The cutter motor of a robot mower sits in a round cup that moves up and down through a hole in the sealed housing. Close that gap for good against hose water, wet clippings and outdoor air.

All parts are on one axis. The housing's flat underside has a hole of 73 mm. A clamping ring of 89.2 mm bore, with a recess out to 98 mm, leaves 1.2 mm under that face when tight. Below, a guard is screwed to the cup's end and leaves another 1.2 mm, round a spigot of 50.6 mm; the cup is 68 mm across there. From the housing's underside to the guard's top is 36.7 mm in mid travel, and the cup moves 15 mm each way at 3 mm/s. The cup inside is nowhere thicker than 70 mm. One per mower, 10,000 a year.

A sliding seal would wear on grit, so a folded rubber sleeve takes the stroke. EPDM resists ozone, water and weather, and it can be pressed round a mandrel and blown off it.

The length changes from 21.7 to 51.7 mm. Four folds between mean radii of 37.2 and 43 mm have eight flanks of 7.2 mm, 57 mm in all. At full stroke the folded part measures 48.7 mm, so it unfolds without stretching. Closed, eight walls of 1.2 mm take 9.6 mm of the 18.7 left. The folds pass the cup by more than 1 mm inside and slip through the ring's bore outside.

Both ends are flat flanges 1.5 mm thick. The lower one points inward to a 51 mm hole round the spigot; the upper one reaches out to 97 mm. In gaps of 1.2 mm each is squeezed by a fifth, enough to seal without bonding. The fold tips are rounded by 0.8 mm so that they don't crack, and so are the corners where the end flanks meet the flanges. Left sharp, the one under the upper flange would be a notch of 36° that opens each time the cup goes down: it would crack first. The inner corner at the lower flange opens each time the cup goes up. The radius fills the notch along 2.5 mm of its flank, which leaves 55 mm of flanks for the 48.7 mm at full stroke.

The model, in build123d:

```python
"""Bellows, in mid travel. Heights are from the ground: the guard's top is at 73.8, the housing's underside at 110.5."""

import math
from build123d import *

ADD = Mode.ADD
ASIDE = Mode.PRIVATE
TUB_WALL = 3.5
GUARD_Z = 73.8
DOME_Z = 114
DOME_ROOF = DOME_Z - TUB_WALL
FOLD_R = (37.2, 43)
BELLOWS_R = 48.5
BELLOWS_T = 1.5


def rise(run, degrees):
    return run * math.tan(math.radians(degrees))


def anticlockwise(corners):
    area = sum(a[0] * b[1] - a[1] * b[0] for a, b in zip(corners, [*corners[1:], corners[0]]))
    return [(*c, 0)[:3] for c in (corners if area > 0 else corners[::-1])]


def legs(corners):
    """Each corner with its radius and the directions in which the outline comes and goes."""
    corners = anticlockwise(corners)
    points = [Vector(u, v) for u, v, _ in corners]
    return [(p, c[2], (p - points[k - 1]).normalized(), (points[(k + 1) % len(points)] - p).normalized()) for k, (p, c) in enumerate(zip(points, corners))]


def outline(corners):
    """A face from corners (u, v) or (u, v, radius)."""
    ends, edges = [], []
    for p, r, come, go in legs(corners):
        back = rise(r, come.get_angle(go) / 2)
        ends.append((p - come * back, p + go * back, come))
    for (start, end, come), following in zip(ends, [*ends[1:], ends[0]]):
        if (end - start).length > 1e-6:
            edges.append(Edge.make_tangent_arc(start, come, end))
        if (following[0] - end).length > 1e-6:
            edges.append(Edge.make_line(end, following[0]))
    return Face(Wire(edges, sequenced=True))


def turned(profile, mode=ADD, at=(0, 0, 0)):
    """Revolves a half section (r, z) about z."""
    solid = Pos(*at) * Solid.revolve(Plane.XZ * outline(profile), 360, Axis.Z)
    if mode != ASIDE:
        add(solid, mode=mode)
    return solid


def convolutions(r_in, r_out, low, high, count, t):
    """Outer and inner side of a bellows' wall, from the bottom up."""
    step = (high - low) / (2 * count)
    middle = [((r_in, r_out)[k % 2], low + k * step) for k in range(2 * count + 1)]
    shift = t / 2 * math.hypot(r_out - r_in, step) / step
    return [(r + shift, z) for r, z in middle], [(r - shift, z) for r, z in middle]


def bellows_folds():
    return convolutions(*FOLD_R, GUARD_Z + BELLOWS_T, DOME_ROOF - BELLOWS_T, 4, 1.2)


outer, inner = ([(r, z, 0.8) for r, z in side] for side in bellows_folds())  # rounded at the flanges too, where a sharp corner would crack first
with BuildPart() as bellows:
    turned([(25.5, GUARD_Z), (outer[0][0], GUARD_Z), *outer, (BELLOWS_R, DOME_ROOF - BELLOWS_T), (BELLOWS_R, DOME_ROOF), (inner[0][0], DOME_ROOF), *inner[::-1], (25.5, GUARD_Z + BELLOWS_T)])

result = bellows.part
```
